Two folding propeller blades are joined to a drone's motor by this part. It sits on the rotor's flat top, centred by a shaft head 18.9 mm across and 2 mm high, and is held by two M4 screws 15 mm to each side of the axis. The blades turn on axes parallel to the motor's, 31 mm to each side, and must fold 94° either way. Each root is 5.8 mm thick with a 10.2 mm hole and an 11.5 mm outer radius, and has a 1 mm washer above and below. Toward the blade its sides run on straight, 23 mm apart, to 17 mm from the hole's centre. A flat cover lies on top, drawn down by the M4 screws and by an M5 bolt in each blade's axis. At 3,730 rpm each blade pulls outward with 1.4 kN; the motor gives up to 5 N m. It flies in rain, and 6,000 are needed a year.

The blades' pull of 1.4 kN decides almost everything here. I mill the hub from aluminium 6061-T6 flat bar, with the two blade posts in one piece with it, so that no bolt carries the pull.

Each post is 10 mm thick and bored for the M5 thread. The pull acts 3.9 mm above its foot: 1,400 × 0.0039 = 5.5 N m, or 60 MPa. The base under the posts is 24 mm wide and 6 mm thick. Pull and bending together stress it to about 77 MPa, even without help from the cover.

The middle block and the posts are 14 mm high. That leaves 8 mm for root and washers, with 0.2 mm of play, so the cover seats on metal and the blades stay free to turn. The block ends 18.4 mm from the axis, 1.1 mm clear of the roots' round ends. At the full fold of 94° the roots' straight sides lean 4° toward the block and clear its corners, rounded to 1 mm, by only 0.3 mm. A 19 mm bore centres the hub on the shaft's head.

The model, in build123d:

```python
"""Blade hub."""

from build123d import *

CLEAR = {3: 3.4, 4: 4.5, 5: 5.5}
INNER_RING_D = 19
BLADE_PIVOT = 31
HUB_W = 24
HUB_T = 6
HUB_BLOCK = 18.4
HUB_CORNER = 1
HUB_SCREW = 15
ROOT_T = 5.8
SHIM_T = 1
ROOT_PLAY = 0.2
PIVOT_D, PIVOT_LEAD = 10, 0.5           # the hub's posts, on which the blades turn
HUB_H = HUB_T + ROOT_T + 2 * SHIM_T + ROOT_PLAY
UP = (Align.CENTER, Align.CENTER, Align.MIN)


def turned(profile, axis=Axis.Z):
    """A solid of revolution: (radius, z) about Z, or (x, radius) about X."""
    with BuildPart() as solid:
        with BuildSketch(Plane.XZ):
            Polygon(*profile, align=None)
        revolve(axis=axis)
    return solid.part


def hub_plan():
    with BuildSketch() as plan:
        SlotCenterToCenter(2 * BLADE_PIVOT, HUB_W, rotation=90)
    return plan.sketch


def hub_block():
    with BuildSketch() as plan:
        RectangleRounded(HUB_W, 2 * HUB_BLOCK, HUB_CORNER)
    return plan.sketch


with BuildPart() as hub:
    extrude(hub_plan(), amount=HUB_T)
    extrude(hub_block(), amount=HUB_H)
    Cylinder(INNER_RING_D / 2, HUB_H, align=UP, mode=Mode.SUBTRACT)  # pilot on the shaft's head
    with Locations((0, -HUB_SCREW), (0, HUB_SCREW)):
        Cylinder(CLEAR[4] / 2, HUB_H, align=UP, mode=Mode.SUBTRACT)
    with Locations((0, -BLADE_PIVOT), (0, BLADE_PIVOT)):  # the posts take the blades' pull; their bolts only draw the cover down on them
        add(turned([(0, 0), (PIVOT_D / 2, 0), (PIVOT_D / 2, HUB_H - PIVOT_LEAD), (PIVOT_D / 2 - PIVOT_LEAD, HUB_H), (0, HUB_H)]))
        Cylinder(5 / 2, HUB_H, align=UP, mode=Mode.SUBTRACT)

result = hub.part
```
